Hang a size 17 stepper motor (0.28 kg, 22 mm pilot, M3 holes on a 31 mm square) beneath a plate so that its belt, which runs upwards, can be fitted and tensioned. Taking the shaft axis at the motor's mounting face as datum, the plate's underside is 36 mm above, with M4 threads 10 and 22 mm behind the face and 27.5 mm to each side; the belt pulls up with 28 N, 20 mm in front of the face, and the motor must move 3.5 mm up and 1 mm down. An optical sensor mounts on the front by two M3 screws 28 mm to the right as seen from the front, 6 mm above and below the axis, while on the other side mains switch terminals need the space beyond 24 mm out and more than 12 mm below the plate. Dry interior, 1,000 a year.

One bend does the job: a flange under the plate and a face for the motor, in 1.9 mm DC01 steel, laser-cut and zinc-coated.

The pilot hole and the four screw holes are upright slots of the same travel, 4.5 mm, so the motor stays square while it slides. Pushed up, it lets the belt loop on; drawn down, it tightens it.

Belt and motor weight bend the face the same way: 28 × 19 + 2.7 × 21 = 590 N mm. Beside the pilot slot and a sensor hole about 30 mm of width is left, so the stress is 590 / (30 × 1.9² / 6) = 33 MPa, low for this steel.

The flange is 70 mm wide to reach its screws outside the motor's body. Below that, the face is cut back to 22 mm on the switch side. The sensor holes are 4.2 mm for clinched M3 nuts, since the sheet is too thin to tap well.

CAD program (FreeCAD, mm):

```python
"""Motor bracket. Origin: the middle of the motor's face."""

import math
import FreeCAD as App
import Part
from FreeCAD import Vector

M3_CLEAR = 3.4
M4_CLEAR = 4.5
M3_CLINCH = 4.2
DECK = 85
SHEET = 1.21
GASKET_T = 0.5
SOLE = DECK + GASKET_T
AXIS_H = 12
AXIS_Z = SOLE + AXIS_H
BASE_T = 4.76
BASE_Z = DECK - SHEET - BASE_T
BELT_CENTRES = 55.82
MOTOR_Y = -12
MOTOR_PITCH = 31
MOTOR_Z = AXIS_Z - math.sqrt(BELT_CENTRES**2 - MOTOR_Y**2)
MOUNT_T, MOUNT_R, MOUNT_W, MOUNT_L, MOUNT_SIDE = 1.9, 2, 70, 30, 22
BELT_SLACK = 3.5
BELT_TAKE_UP = 1
MOUNT_SCREWS = [(x, y) for x in (10, 22) for y in (-27.5, 27.5)]
SENSOR_SCREWS = [(-28, z) for z in (-6, 6)]


def folded(points, radius, thickness):
    """The section of a bent sheet; the metal lies to the left of the points."""
    start, corner, end = points
    u = (start - corner).normalize()
    v = (end - corner).normalize()
    middle = (u + v).normalize()
    centre = corner + (u + v) * radius
    inner = radius - thickness
    outline = [
        Part.LineSegment(start, centre - v * radius),
        Part.Arc(centre - v * radius, centre - middle * radius, centre - u * radius),
        Part.LineSegment(centre - u * radius, end),
        Part.LineSegment(end, end + u * thickness),
        Part.LineSegment(end + u * thickness, centre - u * inner),
        Part.Arc(centre - u * inner, centre - middle * inner, centre - v * inner),
        Part.LineSegment(centre - v * inner, start + v * thickness),
        Part.LineSegment(start + v * thickness, start),
    ]
    return Part.Face(Part.Wire([line.toShape() for line in outline]))


def motor_holes():
    return [(i * MOTOR_PITCH / 2, j * MOTOR_PITCH / 2) for i in (-1, 1) for j in (-1, 1)]


def belt_slot(y, z, width):
    """A cutter through the motor's face, as long as the motor's travel."""
    x, r = -MOUNT_T - 1, width / 2
    low, high = z - BELT_TAKE_UP, z + BELT_SLACK
    outline = [
        Part.LineSegment(Vector(x, y + r, low), Vector(x, y + r, high)),
        Part.Arc(Vector(x, y + r, high), Vector(x, y, high + r), Vector(x, y - r, high)),
        Part.LineSegment(Vector(x, y - r, high), Vector(x, y - r, low)),
        Part.Arc(Vector(x, y - r, low), Vector(x, y, low - r), Vector(x, y + r, low)),
    ]
    face = Part.Face(Part.Wire([line.toShape() for line in outline]))
    return face.extrude(Vector(MOUNT_T + 2, 0, 0))


top = BASE_Z - MOTOR_Z
side = -MOUNT_W / 2
section = folded(
    [Vector(MOUNT_L, side, top), Vector(-MOUNT_T, side, top), Vector(-MOUNT_T, side, -MOUNT_SIDE)],
    MOUNT_R + MOUNT_T,
    MOUNT_T,
)
bracket = section.extrude(Vector(0, MOUNT_W, 0))

# pushed up, the motor takes the belt; drawn down, it tightens it
cutters = [belt_slot(0, 0, 22.3)]
cutters += [belt_slot(y, z, M3_CLEAR) for y, z in motor_holes()]

for y, z in SENSOR_SCREWS:
    cutters.append(Part.makeCylinder(M3_CLINCH / 2, MOUNT_T + 2, Vector(-MOUNT_T - 1, y, z), Vector(1, 0, 0)))

# room for the mains switch's terminals
room = Part.makeBox(MOUNT_T + 2, MOUNT_W, 2 * top, Vector(-MOUNT_T - 1, MOUNT_SIDE, -top - 10))
cutters.append(room.makeFillet(3, [e for e in room.Edges if e.BoundBox.XLength > 1]))

for x, y in MOUNT_SCREWS:
    cutters.append(Part.makeCylinder(M4_CLEAR / 2, MOUNT_T + 2, Vector(x, y, top - MOUNT_T - 1)))

result = bracket.cut(cutters)
Part.show(result)
```
